We need the arm that holds a welding torch off a robot's tool flange. The datum is the centre of the flange spacer's face, z down along the tool axis. The spacer is 66 mm across with a 36 mm spigot 4 mm high, six M4 screws on a 56 mm circle in insulating bushes with 6.2 mm shanks, and a 4 mm dowel at 28 mm radius. One screw stands on the torch's side, and the dowel 150° round from it, counter-clockwise seen from above. The torch's axis runs parallel, 158 mm to one side. Its clamp is a block 56 mm wide and 38 mm high. The clamp's back face stands at 126 mm, centred at z = 143 mm, with two M6 threads 38 mm apart across and two 5 mm dowels 22 mm apart in height. Allow 180 N in any direction on the torch's axis at z = 200 mm during an emergency stop. The wire must return to the same spot after a torch change. Spatter and heat nearby. 200 a year.

The two faces stand at a right angle, so the bracket is a plain L, 60 mm wide and 14 mm thick. The 180 N acts up to 236 mm from the spacer's edge: 42,500 / (60 × 14²/6) = 22 MPa. I size it for stiffness, since any flex shows at the wire's tip.

Bending it from plate is out: an inner radius of 8 mm in 14 mm of 6061-T6 would crack. It is milled from heavy extruded angle, so little metal is wasted. The 8 mm inner corner lets a 16 mm cutter through, and the outer corner is rounded to 22 mm to match.

A 36 mm bore takes the spacer's spigot. The six holes are 6.5 mm, so the bushes drop in and none of their screws touches the bracket. One reamed 4 mm hole clocks it to the spacer. The clamp's two dowels slip into holes of 5.02 mm, so that the torch comes back to its place.

The part in build123d (millimetres):

```python
"""Torch bracket. The origin is the centre of the spacer's face, and x points to the torch; z points up here, so the brief's depths are negative."""

import math
from typing import NamedTuple
from build123d import *

FLANGE_DROP = 164  # wrist centre to tool flange
PITCH = {3: 0.5, 4: 0.7, 5: 0.8, 6: 1, 8: 1.25, 10: 1.5, 12: 1.75, 16: 2}
TAP_DRILL = {3: 2.5, 4: 3.3, 5: 4.2, 6: 5, 8: 6.8, 10: 8.5, 12: 10.2, 16: 14}
CLEAR = {3: 3.4, 4: 4.5, 5: 5.5, 6: 6.6, 8: 9, 10: 11, 12: 13.5}
LEAD_IN, DEBURR = 0.5, 0.1  # chamfer at the mouth of a seat, and at the edge of a narrow shoulder
UP = (Align.CENTER, Align.CENTER, Align.MIN)


class Holes(NamedTuple):
    """A pattern of like holes that enter a face; the face's normal points out of the metal."""
    face: Plane
    spots: list
    d: float
    depth: float  # of the thread, where it is tapped
    tap: bool = False
    through: bool = False
    sink: tuple = None  # counterbore: diameter, depth
    ream: bool = False
    fine: float = None  # pitch of a fine thread

    @property
    def pitch(self):
        return self.fine or PITCH[self.d]

    @property
    def core(self):
        return round(self.d - 0.2, 1) if self.ream else self.d - self.fine if self.fine else TAP_DRILL[self.d]

    @property
    def drilled(self):
        return self.depth if self.through else self.depth + (2 * self.pitch if self.tap else 1.5 * self.ream)

    def seats(self, lift=0):
        return [self.face.location * Pos(x, y, lift) for x, y in self.spots]


class Seat(NamedTuple):
    """A stepped bore that enters a face: diameter and depth of each step, the widest first."""
    face: Plane
    steps: list
    square: tuple = ()  # steps whose mouth is only deburred, as a ring bears on the shoulder round it

    def mouth(self, step):
        return DEBURR if step in self.square else LEAD_IN


def facing(way, x=0, y=0, z=0):
    """The plane through a point whose normal is +X, -X, +Y, -Y, +Z or -Z."""
    normal = [(1 if way[0] == "+" else -1) * (way[1] == axis) for axis in "XYZ"]
    return Plane((x, y, z), (0, normal[0], 0) if way[1] == "X" else (1, 0, 0), normal)


def polar(r, angle):
    return r * math.cos(math.radians(angle)), r * math.sin(math.radians(angle))


def ring(pcd, count, start=0):
    return [polar(pcd / 2, start + 360 * k / count) for k in range(count)]


def outline(points, plane=Plane.XY):
    """A sketch through (x, y) or (x, y, corner radius)."""
    with BuildSketch(plane) as sketch:
        with BuildLine():
            Polyline([p[:2] for p in points], close=True)
        make_face()
        for x, y, r in (p for p in points if len(p) == 3):
            fillet(sketch.vertices().sort_by_distance((x, y, 0))[0], r)
    return sketch.sketch


def spun(points, plane=Plane.XY):
    """The solid that a profile of (radius, height) sweeps about a plane's normal."""
    with BuildPart() as solid:
        revolve(outline(points, Plane(plane.origin, plane.x_dir, -plane.y_dir)), Axis(plane.origin, plane.z_dir))
    return solid.part


def disc(d, z0, z1, plane=Plane.XY, spots=((0, 0),), mode=Mode.ADD):
    with Locations(*[plane.location * Pos(x, y, min(z0, z1)) for x, y in spots]):
        Cylinder(d / 2, abs(z1 - z0), align=UP, mode=mode)


def drill(*patterns):
    for h in patterns:
        if h.sink:
            disc(h.sink[0], 3, -h.sink[1], h.face, h.spots, Mode.SUBTRACT)
        disc(h.d, 0, -h.depth, h.face, h.spots, Mode.SUBTRACT)
        if h.drilled > h.depth:
            disc(h.core, 0, -h.drilled, h.face, h.spots, Mode.SUBTRACT)


def bore(*seats):
    for seat in seats:
        profile, top = [(0, 0)], 0
        for k, (d, depth) in enumerate(seat.steps):
            profile += [(d / 2 + seat.mouth(k), -top), (d / 2, -top - seat.mouth(k)), (d / 2, -depth)]
            top = depth
        add(spun(profile + [(0, -top)], seat.face), mode=Mode.SUBTRACT)


def strip(points, t, r, plane):
    """The section of a bent sheet: points on one face, thickness t to their left (negative: right), inner radius r."""
    line = [Vector(*p) for p in points]
    ways = [(b - a).normalized() for a, b in zip(line, line[1:])]
    near, far = [], []
    for k, p in enumerate(line):
        a, b = ways[max(k - 1, 0)], ways[min(k, len(ways) - 1)]
        q = p + Vector(-(a + b).Y, (a + b).X) * (t / (1 + a.dot(b)))
        radii = [(), ()] if k in (0, len(ways)) else [(r + abs(t),), (r,)][::1 if a.cross(b).Z * t > 0 else -1]
        near.append((p.X, p.Y, *radii[0]))
        far.append((q.X, q.Y, *radii[1]))
    return outline(near + far[::-1], plane)


def witness(way, x=0, y=0, z=0):
    """One of two drilled marks that stand in line across a joint at its zero."""
    return Holes(facing(way, x, y, z), [(0, 0)], 3, 1.5)


DOWEL_SLIP = 0.02  # a pair of dowels is pressed into one piece, and slips into holes of the other that an oversize reamer cuts
WAVE_OUT = 27
WAVE_THREADS = Holes(facing("-Z", z=-WAVE_OUT), ring(27, 6), 5, 8, tap=True)
J6_SEAT = -110
TOOL_TOP = FLANGE_DROP + J6_SEAT - WAVE_OUT
TOOL_T = 13
TOOL_PCD, TOOL_PIN = 56, 150
TOOL_HOLES = [Holes(facing("-Z", z=5), WAVE_THREADS.spots, CLEAR[5], TOOL_TOP - 5, through=True, sink=(9.5, 9)), Holes(facing("-Z"), ring(TOOL_PCD, 6), 4, 10, tap=True),
              Holes(facing("-Z"), [polar(TOOL_PCD / 2, -TOOL_PIN)], 4, 8, ream=True), witness("+Y", 0, 34, TOOL_T - 4)]
SPACER_L, BRACKET_T, BRACKET_W, BRACKET_BEND = 27, 14, 60, 8
BRACKET_BACK, BRACKET_OUT, BRACKET_DROP = -35, 126, 162
TORCH_OUT = 158
TORCH_D = 40
CLAMP_H = 38
BRACKET_SEAT = Seat(facing("-Z", z=-BRACKET_T), [(36, BRACKET_T)])  # takes the spacer's spigot
SPACER_HOLES = Holes(Plane.XY, TOOL_HOLES[1].spots, 6.5, SPACER_L, through=True)
BRACKET_LINE = [(BRACKET_BACK, 0), (BRACKET_OUT, 0), (BRACKET_OUT, -BRACKET_DROP)]
CLAMP_THREADS = Holes(facing("-X", BRACKET_OUT - TORCH_OUT, 0, CLAMP_H / 2), [(-19, 0), (19, 0)], 6, 13, tap=True)
KEY_D = 5
CLAMP_PINS = Holes(CLAMP_THREADS.face, [(0, -11), (0, 11)], KEY_D, TORCH_OUT - BRACKET_OUT - TORCH_D / 2 + 1, through=True, ream=True)
BRACKET_HOLES = [Holes(facing("-Z", z=-BRACKET_T), SPACER_HOLES.spots, SPACER_HOLES.d, BRACKET_T, through=True),
                 Holes(facing("-X", BRACKET_OUT - BRACKET_T, 0, CLAMP_H / 2 - BRACKET_DROP), CLAMP_THREADS.spots, CLEAR[6], BRACKET_T, through=True)]
BRACKET_PINS = [Holes(BRACKET_HOLES[0].face, TOOL_HOLES[2].spots, 4, BRACKET_T, through=True, ream=True), BRACKET_HOLES[1]._replace(spots=CLAMP_PINS.spots, d=KEY_D + DOWEL_SLIP, ream=True)]

with BuildPart() as bracket:
    extrude(strip(BRACKET_LINE, -BRACKET_T, BRACKET_BEND, Plane.XZ), amount=BRACKET_W / 2, both=True)
    bore(BRACKET_SEAT)
    drill(*BRACKET_HOLES, *BRACKET_PINS)

result = bracket.part
```
